One half of a transformer's centre-tapped output, wound over the input winding. X points from the coil's axis to the board; Y is the axis, from the coil's middle.

- Output 110 V at 0.86 A, 100 kHz; the input has 24 turns on 155 V.
- The input winding is 26 mm wide. Leakage between the two must be low.
- Underneath: tape 23.2 mm in diameter and 30 wide, with ridges at 24° (1.3 high) and -15° (1.0 high) from X toward +Z.
- Pins, 1.0 mm, at Y = 20.32: the tap at Z = 12.70, the outer end at Z = 17.78. Each has a wire slot 2.54 to its +Z side. They stand out of the bobbin at X = 21.2; its flange faces the coil at Y = 16.35.
- The tap pin also takes the finish of the other half, from its other side. Both halves are wound the same way, so that their voltages add.
- The neighbouring windings carry their own reinforced insulation.

Seventeen turns give 155 x 17/24 = 109.8 V. Since the neighbours bring their own insulation, plain enamelled wire is enough here.

At 100 kHz current stays in the outer 0.2 mm or so of copper, so I use two 0.4 mm strands side by side instead of one thicker wire. Together they have 0.25 mm² and carry 3.4 A/mm². Wound close, they would fill about 16 mm. I spread them over 25 mm so that they face nearly all of the input winding, which keeps leakage down.

The start leaves straight to the tap. The finish comes back over the layer at 61°, clear of both older ridges, with room round it for a 1.3 mm sleeve. On the tap pin the wrap has double pitch, so that the other half's end lies between its turns.

CAD program (FreeCAD, mm):

```python
"""Outer secondary."""

import FreeCAD as App
import Part
from FreeCAD import Vector
from math import acos, atan2, cos, degrees, radians, sin, tan

TUBE_D = 19.7
BOSS_X = 21.2
NOSE_LEAN = 0.025
PITCH, ROW_Y, PLACES = 5.08, 20.32, 10
PLACE_Z = [((PLACES - 1) / 2 - n) * PITCH for n in range(PLACES)]
NEAR, FAR = -1, 1
PIN_D = 1.0
WRAP_TURNS, WRAP_PLAY, WRAP_LIFT = 1.5, 0.05, 0.45
PRIMARY_LAYER = 1.0
HALF_TURNS = 17
FINE_STRANDS = 2
FINE_LAYER = 0.45
OUTER_W = 25.0
PAIR_D = 0.6  # an end's two strands, 0.9 across, are drawn as one wire with the copper of both
SLEEVE_D = 1.3
BARRIER_T = 0.15
ABOVE, BELOW = 1, -1
LEADS = {
    "Inner secondary": (FAR, (16, 4, ABOVE), (24, 2, BELOW)),
    "Primary": (NEAR, (55, 2, ABOVE), (-15, 7, ABOVE)),
    "Outer secondary": (FAR, (54, 2, ABOVE), (61, 1, ABOVE)),
}
TAP = (FAR, 2)
LEAD_X, LEAD_TOP_X, LEAD_Y, LEAD_R, LEAD_ROOT, LEAD_RISE = 14.0, 15.5, 15.85, 0.8, 0.5, 2.0


def way(angle):
    return Vector(cos(radians(angle)), 0, sin(radians(angle)))


def outermost(rounds, angle):
    return max(rounds, key=lambda c: c[0].dot(way(angle)) + c[1])


def lying_on(rounds, angle, d):
    """The centre of a wire of size d that lies on the coil at this angle."""
    centre, r = outermost(rounds, angle)
    return centre + way(angle) * (r + d / 2)


def grown(rounds, t):
    return [(centre, r + t) for centre, r in rounds]


def crossed(rounds, name, d):
    """The same, with this winding's crossing end laid along it."""
    angle, _, _ = LEADS[name][2]
    return [*rounds, (lying_on(rounds, angle, d), d / 2)]


TUBE = [(Vector(), TUBE_D / 2)]
OVER_INNER = crossed(grown(TUBE, FINE_LAYER), "Inner secondary", SLEEVE_D)
UNDER_PRIMARY = grown(OVER_INNER, BARRIER_T)
OVER_PRIMARY = crossed(grown(UNDER_PRIMARY, PRIMARY_LAYER), "Primary", PRIMARY_LAYER)
UNDER_OUTER = grown(OVER_PRIMARY, BARRIER_T)
OVER_OUTER = crossed(grown(UNDER_OUTER, FINE_LAYER), "Outer secondary", SLEEVE_D)
CROSSING = {name: rounds[-1][0] for name, rounds in zip(LEADS, (OVER_INNER, OVER_PRIMARY, OVER_OUTER))}


def line(a, b):
    return Part.LineSegment(a, b).toShape()


def arc(a, b, c):
    return Part.Arc(a, b, c).toShape()


def section(rounds):
    """The outline of arcs and tangents that is drawn taut over these rounds; it starts with the tube's arc."""
    touched = []
    for angle in range(-180, 181):
        c = outermost(rounds, angle)
        if not touched or c is not touched[-1]:
            touched.append(c)
    edges = []
    for (p, r), (q, s) in zip(touched, touched[1:]):
        d = q - p
        out = way(degrees(atan2(d.z, d.x) - acos((r - s) / d.Length)))
        if edges:
            edges.append(arc(last, p + (before + out).normalize() * r, p + out * r))
        else:
            first = p + out * r
        last, before = q + out * s, out
        edges.append(line(p + out * r, last))
    centre, r = rounds[0]
    return Part.Wire([arc(last, centre + way(180) * r, first), *edges])


def at(spot, y):
    """A spot of the coil's section, at y along the axis."""
    return Vector(spot.x, y, spot.z)


def rounded(points, radius):
    """The edges of a polyline with rounded corners."""
    edges, last = [], points[0]
    for before, corner, after in zip(points, points[1:], points[2:]):
        a, b = (before - corner).normalize(), (after - corner).normalize()
        half = a.getAngle(b) / 2
        start, end = corner + a * (radius / tan(half)), corner + b * (radius / tan(half))
        middle = corner + (a + b).normalize() * (radius / sin(half) - radius)
        edges += [line(last, start), arc(start, middle, end)]
        last = end
    return [*edges, line(last, points[-1])]


def lead(points, wire, side, place, slot):
    """A winding's own end: along the coil, up the flange, through its slot, then stripped, wound round its pin and dipped."""
    # It is drawn at the size of its copper and without the tin; ridges and gaps have room for its insulation
    pitch = (wire + WRAP_PLAY) * (2 if (side, place) == TAP else 1)
    wrap = Part.makeHelix(pitch, WRAP_TURNS * pitch, (PIN_D + WRAP_PLAY + wire) / 2)
    wrap.Placement = App.Placement(Vector(BOSS_X + WRAP_LIFT + wire / 2, side * ROW_Y, PLACE_Z[place]),
                                   App.Rotation(Vector(0, -slot, 0), Vector(0, 0, -slot), Vector(1, 0, 0), "ZXY"))
    turn = wrap.Edges[0]
    foot = turn.valueAt(turn.FirstParameter)
    top = foot - turn.tangentAt(turn.FirstParameter) * (PITCH / 2)
    corners = [*points, Vector(points[-1].x, side * LEAD_Y, points[-1].z), Vector(LEAD_X, side * LEAD_Y, top.z * (1 - NOSE_LEAN)),
               Vector(LEAD_TOP_X, top.y, top.z), top, foot]
    path = Part.Wire([*rounded(corners, LEAD_R), *wrap.Edges])
    profile = Part.Wire([Part.Circle(corners[0], corners[1] - corners[0], wire / 2).toShape()])
    return path.makePipeShell([profile], True, False)


def winding(name, layer, under, wire, y0, y1):
    """A layer with both its ends: one leaves from the edge y1 by its rail, the other crosses from y0."""
    side, (angle, *pin), (cross_angle, *cross_pin) = LEADS[name]
    direct = [at(lying_on(under, angle, wire + WRAP_PLAY), side * (y1 - LEAD_ROOT))]
    crossing = [at(lying_on(under, cross_angle, wire + WRAP_PLAY), side * (y0 + LEAD_ROOT)), at(CROSSING[name], side * (y0 + LEAD_RISE))]
    ends = [lead(direct, wire, side, *pin), lead(crossing, wire, side, *cross_pin)]
    return layer.multiFuse(ends).removeSplitter()


# The turns are drawn as rings, with one pair of strands more than the 17 turns: a helix takes the width of one more
y, count, path = OUTER_W / 2, (HALF_TURNS + 1) * FINE_STRANDS, section(UNDER_OUTER)
r = FINE_LAYER / 2
start = path.Edges[0].valueAt(path.Edges[0].FirstParameter)
out = Vector(start).normalize()
row = start + out * r
outline, last = [], at(row, -y)
for n in range(count):
    ring_y = (n + 0.5) * OUTER_W / count - y
    outline += [line(last, at(row, ring_y - r)),
                arc(at(row, ring_y - r), at(row + out * r, ring_y), at(row, ring_y + r))]
    last = at(row, ring_y + r)
outline += Part.makePolygon([last, at(row, y), at(start, y), at(start, -y), at(row, -y)]).Edges
layer = path.makePipeShell([Part.Wire(outline)], True, False)

result = winding("Outer secondary", layer, UNDER_OUTER, PAIR_D, -y, y)
Part.show(result)
```
